In a toy robot's head a shaft turns the eyes in quarter turns. Each push leaves it 68 degrees on. A spring part must finish the turn, hold the eyes straight, and let a child turn them by hand.

- Datum: the shaft's axis.
- The shaft carries a four-pointed star: 1.8 mm radius in its hollows, 3.8 mm at its points.
- Along the shaft there is 3.7 mm of room over the star, between a bearing rib and a ratchet wheel of 7 mm radius. The plunger that pushes the wheel slides past one half of the spring; along the shaft, its side is 3.5 mm from the rib's face.
- Across the shaft the head leaves 51.8 mm between two end walls. Supports there are 49 mm apart, with their faces 4.07 mm from the axis.
- Turning torque at most 0.03 N m.
- The star is greased. Indoor use, many thousand turns.

The star lifts the spring by nearly 2 mm, far for a plastic part, so length matters most. The leaf uses the whole room: 51.6 mm long on the 49 mm span, 3 mm wide to pass between rib and plunger with 0.25 mm on each side, and 1.6 mm thick.

Seated, it is bent 1.1 mm and presses with 1.2 N, which holds the eyes straight. Over a point it is bent 2.9 mm and presses with 3.3 N, at a strain of 6 × 1.6 × 2.9 / 49² = 1.2 %. Half the span would make that 4.6 %, too much for acetal to repeat.

From point to hollow the leaf gives back 2.3 N × 1.8 mm over 45 degrees, about 5 N mm on average. Over the last 22 degrees, where the leaf works alone, it is less: 1.7 N × 0.8 mm, about 3.5 N mm, and this carries the shaft into the hollow. The nose is 1.6 mm high with a 0.4 mm round tip, slim enough to reach into the hollows. It is moulded from one end, so that the melt runs along the bending length.

The part in build123d (millimetres):

```python
"""Rotor detent. X runs along the shaft. Z = 0 is the leaf's face toward the shaft, 2.47 mm from its axis when unbent; the nose points to the axis, along -Z."""

import math
from build123d import *

EYE_LEAF = (51.6, 3, 1.6, 49)  # length, width, thickness, span
EYE_NOSE = (2.2, 1.6, 0.4, 25)


def tan(degrees):
    return math.tan(math.radians(degrees))


def turns(points):
    """Each corner (x, y, radius) of an outline, with the ways to its neighbours."""
    spots = [Vector(*p[:2]) for p in points]
    for k, p in enumerate(points):
        yield spots[k], (spots[k - 1] - spots[k]).normalized(), (spots[(k + 1) % len(spots)] - spots[k]).normalized(), p[2] if len(p) > 2 else 0


def outline(points, z=0):
    """A closed wire through corners (x, y) or (x, y, radius)."""
    ends, edges = [], []
    for spot, back, on, r in turns(points):
        spot, half = spot + Vector(0, 0, z), math.radians(back.get_angle(on)) / 2
        a, b = (spot + way * (r / math.tan(half)) for way in (back, on))
        ends.append((a, b, r and Edge.make_three_point_arc(a, spot + (back + on).normalized() * (r / math.sin(half) - r), b)))
    for (_, b, arc), (a, _, _) in zip(ends, (*ends[1:], ends[0])):
        edges += [arc, Edge.make_line(b, a)] if arc else [Edge.make_line(b, a)]
    return Wire(edges)


def nosed_leaf(leaf, width, height, radius, half_angle):
    """A leaf along Y with a round-tipped nose under its middle."""
    apex = height + radius / math.sin(math.radians(half_angle)) - radius
    with BuildPart() as part:
        with BuildSketch():
            RectangleRounded(leaf[1], leaf[0], 0.5)
        extrude(amount=leaf[2])
        with BuildSketch(Plane.YZ):
            add(Face(outline(((-apex * tan(half_angle), 0), (0, -apex, radius), (apex * tan(half_angle), 0)))))
        extrude(amount=width / 2, both=True)
    return part.part


result = nosed_leaf(EYE_LEAF, *EYE_NOSE)
```
